- Holds two tungsten wires, 0.2 mm thick and 14 mm long, at 5 kV opposite an earthed flat plate. The discharge should form at the wires' free tips.
- Datum: the earthed plate's face.
- The gap from wire to plate is 6.1 mm, and the wires lie parallel to the plate.
- The part is fixed to two posts of an insulating cover. Their ends are 11.7 mm from the datum and 26 mm apart, for 2.2 mm screws.
- Room inside the cover: 45 x 21 mm.
- A high-voltage lead arrives from the cover's side.
- Moist air with ozone. Current is far below a milliampere.
- 300,000 a year.

The gap decides how the discharge behaves, so I want it set by the press tool and not by hand. A strip of stainless steel 304, 0.38 mm thick, is stamped and folded in one go. The steel resists the ozone and welds to the wires.

The base is 38 x 10 mm, with two 2.4 mm holes 26 mm apart. Two tabs, 6 mm wide, fold up from one edge and end 5.4 mm above the posts. Each wire is spot-welded along a tab's end, which leaves 11.7 − 5.4 − 0.2 = 6.1 mm to the plate. The wire overhangs its tab by 4 mm at each side, so there are four free tips.

The other edge has a low fold, 34 mm long, that stiffens the thin strip between its screws. It ends nearly 8 mm from the plate, farther than the wires, so the discharge has no reason to start there. The tabs' corners are rounded for the same purpose.

The strip alone has no terminal for the high-voltage lead, and its screws only reach insulating posts. So the lead's bared end is crimped in a sleeve of stainless steel 304, at most 2 mm thick and 5 mm long, and the sleeve is spot-welded to the base's back, midway between the posts. That is done before the part is screwed in, because the back then faces the inside of the cover and can't be reached.

The part in CadQuery (millimetres):

```python
"""Electrode carrier.

z = 0 is the base's back, which lies on the posts, 11.7 mm from the earthed plate; z points to the plate.
The high-voltage lead's sleeve is spot-welded to the back, midway between the posts.
"""

import math

import cadquery as cq

BEND_R = 1
CARRIER_T = 0.38
TAB_L = 4


def carrier_web(t):
    return (
        cq.Workplane("XY")
        .box(38, 10, t, centered=(True, True, False))
        .edges("|Z")
        .fillet(1)
        .faces(">Z")
        .workplane(origin=(0, 0, t))
        .rarray(26, 1, 2, 1)
        .hole(2 * 1.2)
    )


def flange(width, leg, t):
    """Bend and tab, rooted on the X axis and folded up towards +Y."""
    outer = BEND_R + t
    c = math.sqrt(0.5)
    return (
        cq.Workplane("YZ")
        .moveTo(0, 0)
        .threePointArc((outer * c, outer - outer * c), (outer, outer))
        .vLine(leg)
        .hLine(-t)
        .vLine(-leg)
        .threePointArc((BEND_R * c, outer - BEND_R * c), (0, t))
        .close()
        .extrude(width / 2, both=True)
        .edges("|Y and >Z")
        .fillet(1)
    )


# root position, outward direction, width, leg
CARRIER_FLANGES = [*[((x, 5), 90, 6, TAB_L) for x in (-10, 10)], ((0, -5), -90, 34, 2.5)]
t = CARRIER_T

part = carrier_web(t)
for (x, y), way, width, leg in CARRIER_FLANGES:
    part = part.union(
        flange(width, leg, t)
        .rotate((0, 0, 0), (0, 0, 1), way - 90)
        .translate((x, y, 0))
    )

result = part
```
